- Holds the camera in a toy quadcopter's nose and frames its lens.
- Datum: craft's centre on the ground, nose to -y, z up, mm.
- Camera: body 6 x 6 x 3, barrel 5 across and 2 long, lens 3.6 across. Its axis looks forward at z = 8. A flat flex leaves at the back. Glue holds the camera in the housing.
- Shells: notch 11.5 wide, open below, top at z = 13.2. Beside it the chin's floor is at z = 7.2 and the nose wall's inner face at about y = -25.8. The belly and two ribs stand behind at y = -23.65.
- Window tongue: 4 wide, comes down from above to z = 11.9, between y = -26.4 and -24.75.
- Folded arms pass ahead of y = -31.5 over the middle 9 mm.
- It takes knocks on the nose. The shells close over it from above and below.
- 200,000 a year.

Because the shells close round the housing, it needs no screw. Tabs 14.2 mm across sit between the nose wall and the ribs behind it, so a knock on the nose goes straight into the belly.

The camera goes in from the back, into a pocket 6.2 mm square with a 5.2 mm bore for the barrel. The pocket is open at the back for the flex and at the top for the window's tongue.

In front, a dish widens from the lens at 60 degrees to the axis, to keep the frame out of the picture. The face stops at y = -31.3, behind the folded arms.

Pocket, bore and dish all lie along the lens's axis. I therefore draw the mould that way and part it at the back: one half forms the face, the other the pocket. It is injection-moulded ABS, glossy from the mould.

CAD program (build123d, mm):

```python
"""Camera housing."""

import math
from build123d import *

WALL, THIN_WALL = 1.1, 1.06
DRAFT = 2
RIB_DRAFT = 0.6
PLAY = 0.1
CHIN = 6.1
SEAM = 11
NOSE_Y = -27.2
BELLY_FRONT = -23.6
NOSE_LIGHT_BACK = -24.75
LIGHT_BARB = 0.6
CAMERA_Z, PLINTH_HALF, PLINTH_BOTTOM, PLINTH_TOP, PLINTH_FRONT, PLINTH_R = 8, 5.7, 3.7, 13.1, -29.8, 1.4
BEZEL_WIDTH, BEZEL_HEIGHT, BEZEL_FRONT, BEZEL_R = 9.1, 7.8, -31.3, 1.5
LENS_RING_D, LENS_DISH_D, LENS_D, LENS_Y = 7.1, 6.3, 3.6, -30.4
CAMERA_SIDE = 6
CAMERA_SEAT = -27.4
BARREL_D = 5
BARREL_FRONT = -29.4
CAMERA_TAB_HALF = 7.1
CAMERA_TAB_FRONT = -25.7


def lean(height, angle=DRAFT):
    return abs(height) * math.tan(math.radians(angle))


def plan(circles, z, inset=0.0, least=0.3):
    """Arcs joined by their tangents, drawn in by inset. A corner that would vanish keeps the least radius and moves inward."""
    def normal(a, b):
        span = Vector(b[0] - a[0], b[1] - a[1])
        along, sine = span.normalized(), (a[2] - b[2]) / span.length
        return along * sine + Vector(along.Y, -along.X) * math.sqrt(1 - sine * sine)

    normals = [normal(a, b) for a, b in zip(circles, [*circles[1:], circles[0]])]
    arcs = []
    for (x, y, radius), before, after in zip(circles, [normals[-1], *normals], normals):
        way = math.copysign(1, radius)
        turn = (way * math.degrees(math.atan2(before.cross(after).Z, before.dot(after)))) % 360
        middle, centre, r = before.rotate(Axis.Z, way * turn / 2), Vector(x, y, z), radius - inset
        if radius > 0 and r < least:
            centre, r = centre - middle * ((least - r) / math.cos(math.radians(turn / 2))), least
        arcs.append([centre + n * r for n in (before, middle, after)])
    edges = []
    for arc, following in zip(arcs, [*arcs[1:], arcs[0]]):
        edges += [Edge.make_three_point_arc(*arc), Edge.make_line(arc[2], following[0])]
    return Face(Wire(edges))


def polygon(points, plane=Plane.XY):
    return plane * Face(Wire.make_polygon([Vector(*p) for p in points]))


def oblong(x0, x1, y0, y1, z, inset=0.0, r=0.0):
    x0, x1, y0, y1 = min(x0, x1), max(x0, x1), min(y0, y1), max(y0, y1)
    if r:
        return plan([(x1 - r, y0 + r, r), (x1 - r, y1 - r, r), (x0 + r, y1 - r, r), (x0 + r, y0 + r, r)], z, inset, 0.1)
    return polygon([(x0 + inset, y0 + inset, z), (x1 - inset, y0 + inset, z), (x1 - inset, y1 - inset, z), (x0 + inset, y1 - inset, z)])


def block(x0, x1, y0, y1, root, tip, draft=RIB_DRAFT, r=0.0):
    """The two ends of a drafted block that narrows from the height root to the height tip."""
    return [oblong(x0, x1, y0, y1, root, 0, r), oblong(x0, x1, y0, y1, tip, lean(tip - root, draft), r)]


def disc(d, z, at=(0, 0)):
    return Face(Wire.make_circle(d / 2, Plane((*at, z))))


def facing(y):
    """The plane at y that looks out of the nose; its y is the height."""
    return Plane.XZ.offset(-y)


def camera_room():
    half, back = CAMERA_SIDE / 2 + PLAY, -BELLY_FRONT
    with BuildPart() as room:
        loft([facing(0) * end for end in block(-half, half, CAMERA_Z - half, CAMERA_Z + half, back, -CAMERA_SEAT)], ruled=True)
        loft([facing(0) * end for end in block(1.2 - PLINTH_HALF, PLINTH_HALF - 1.2, CAMERA_Z - 2, CAMERA_Z + 2, back, -PLINTH_FRONT - 1.2)], ruled=True)
        loft([facing(0) * end for end in block(-2.4, 2.4, CAMERA_Z, PLINTH_TOP - 1.2, back, -CAMERA_SEAT - 0.3)], ruled=True)
        barb = THIN_WALL + LIGHT_BARB + 2 * PLAY - NOSE_LIGHT_BACK  # the top is open for the nose window's tongue
        loft([facing(0) * end for end in block(-2.35, 2.35, CAMERA_Z, PLINTH_TOP + 1, back, barb, 3)], ruled=True)
        extrude(facing(CAMERA_SEAT) * disc(BARREL_D + 2 * PLAY, 0, (0, CAMERA_Z)), amount=CAMERA_SEAT - BARREL_FRONT + PLAY)
        extrude(facing(BARREL_FRONT) * disc(LENS_D + PLAY, 0, (0, CAMERA_Z)), amount=BARREL_FRONT - LENS_Y)
    return room.part


back = BELLY_FRONT - PLAY

def plinth(y, top, inset):
    return facing(y) * oblong(-PLINTH_HALF, PLINTH_HALF, PLINTH_BOTTOM, top, 0, inset, PLINTH_R)

def bezel(y, inset):
    return facing(y) * oblong(-BEZEL_WIDTH / 2, BEZEL_WIDTH / 2, CAMERA_Z - BEZEL_HEIGHT / 2, CAMERA_Z + BEZEL_HEIGHT / 2, 0, inset, BEZEL_R)

with BuildPart() as housing:
    loft([plinth(back, PLINTH_TOP, 0), plinth(NOSE_Y, PLINTH_TOP, 0.05), plinth(PLINTH_FRONT + 0.3, PLINTH_TOP - 0.6, 0.1),
          plinth(PLINTH_FRONT, PLINTH_TOP - 0.75, 0.25)], ruled=True)
    loft([bezel(PLINTH_FRONT, 0), bezel(BEZEL_FRONT + 0.2, 0.03), bezel(BEZEL_FRONT, 0.2)], ruled=True)
    # tabs behind the nose wall, and the module's pocket
    loft([facing(0) * end for end in block(-CAMERA_TAB_HALF, CAMERA_TAB_HALF, CHIN + WALL, SEAM - 0.5, -back, -CAMERA_TAB_FRONT)], ruled=True)
    add(camera_room(), mode=Mode.SUBTRACT)
    revolve(polygon([(0, LENS_Y), (LENS_D / 2 + 0.05, LENS_Y), (LENS_DISH_D / 2, BEZEL_FRONT + 0.15), (LENS_DISH_D / 2 + 0.1, BEZEL_FRONT + 0.15),
                     (LENS_DISH_D / 2 + 0.15, BEZEL_FRONT + 0.3), (LENS_RING_D / 2, BEZEL_FRONT + 0.3), (LENS_RING_D / 2 + 0.05, BEZEL_FRONT), (0, BEZEL_FRONT)],
                    Plane.XY.offset(CAMERA_Z)), Axis((0, 0, CAMERA_Z), (0, 1, 0)), mode=Mode.SUBTRACT)

result = housing.part
```
